An effusion cell evaporates metal in a small vacuum furnace. This part surrounds the heaters and sends their radiation back inwards. Sixty cells a year, one part in each.

- It stands on the front face of a flat head plate (datum, 0 mm).
- It surrounds four upright rails and the rings that they carry, 71.6 mm across. These are already fixed when it goes on. From 147.3 mm upwards the rails' heads stick out to 76.8 mm across.
- A tube of 77 mm bore slides over it afterwards.
- It must pass as little heat as possible, by radiation or by contact.
- The heaters reach 1,650 °C in use, and more in outgassing, in a vacuum of 1e-10 mbar. Gas must be able to escape from it, and zinc, plastic and grease are barred.
- There are no press tools; assembly is by hand in a clean room.

The rails' heads are 76.8 mm across, so a closed tube that fits closely round the 71.6 mm rings could not pass them. The shield is therefore one strip of 0.1 mm tantalum foil, laser-cut about 0.93 m long and wound round the rails in place. Tantalum stands the heat and gives off almost no vapour.

The winding starts at 72 mm bore and grows 0.5 mm in radius per turn, which leaves 0.4 mm between layers. Four turns fit. A fifth would end at 36 + 5 × 0.5 + 0.1 = 38.6 mm radius, and the tube over it has only 38.5 mm. Between surfaces of equal emissivity, four separate layers let through about 1 / (4 + 1), a fifth of the radiation.

The foil is dimpled before winding, so that layers touch only at points; the shape is drawn smooth. At 146.8 mm high it stays 0.5 mm short of the rails' heads, and its open edge lets gas out.

The model, in CadQuery:

```python
"""Inner shield. One foil, wound round the rails in arcs of growing radius."""

import math

import cadquery as cq

EDGE = 0.5
SLIP = 0.1  # length of the short straight before each arc
PLATE_Z = 131.5
TOP_Z = 283.5
FOIL = 0.1
GROWTH = 1.2
RAIL_HEAD = 2.5
WRAPS = 4
WRAP_ARC = 30
DIMPLE = 0.5
PACK_BORE = 72
TOP_T = 1
RAIL_END = TOP_Z - TOP_T - GROWTH
PACK_L = RAIL_END - RAIL_HEAD - EDGE - PLATE_Z
PACK_RADII = [PACK_BORE / 2 + DIMPLE * a / 360 for a in range(0, 360 * WRAPS, WRAP_ARC)]


def spiral(t):
    """The start, then the line end, arc middle and arc end of each step."""
    x, y = PACK_BORE / 2 + t, 0
    points = [(x, y)]
    for k, r in enumerate(PACK_RADII):
        a = math.radians(-k * WRAP_ARC)
        x, y = x + SLIP * math.sin(a), y - SLIP * math.cos(a)
        points.append((x, y))
        cx, cy = x - (r + t) * math.cos(a), y - (r + t) * math.sin(a)
        for turn in (WRAP_ARC / 2, WRAP_ARC):
            b = a - math.radians(turn)
            x, y = cx + (r + t) * math.cos(b), cy + (r + t) * math.sin(b)
            points.append((x, y))
    return points


inner = spiral(0)
outer = spiral(FOIL)[::-1]

pack = cq.Workplane("XY").moveTo(*inner[0])
for start, middle, end in zip(inner[1::3], inner[2::3], inner[3::3]):
    pack = pack.lineTo(*start).threePointArc(middle, end)
pack = pack.lineTo(*outer[0])
for middle, start, end in zip(outer[1::3], outer[2::3], outer[3::3]):
    pack = pack.threePointArc(middle, start).lineTo(*end)

result = pack.close().extrude(PACK_L)
```
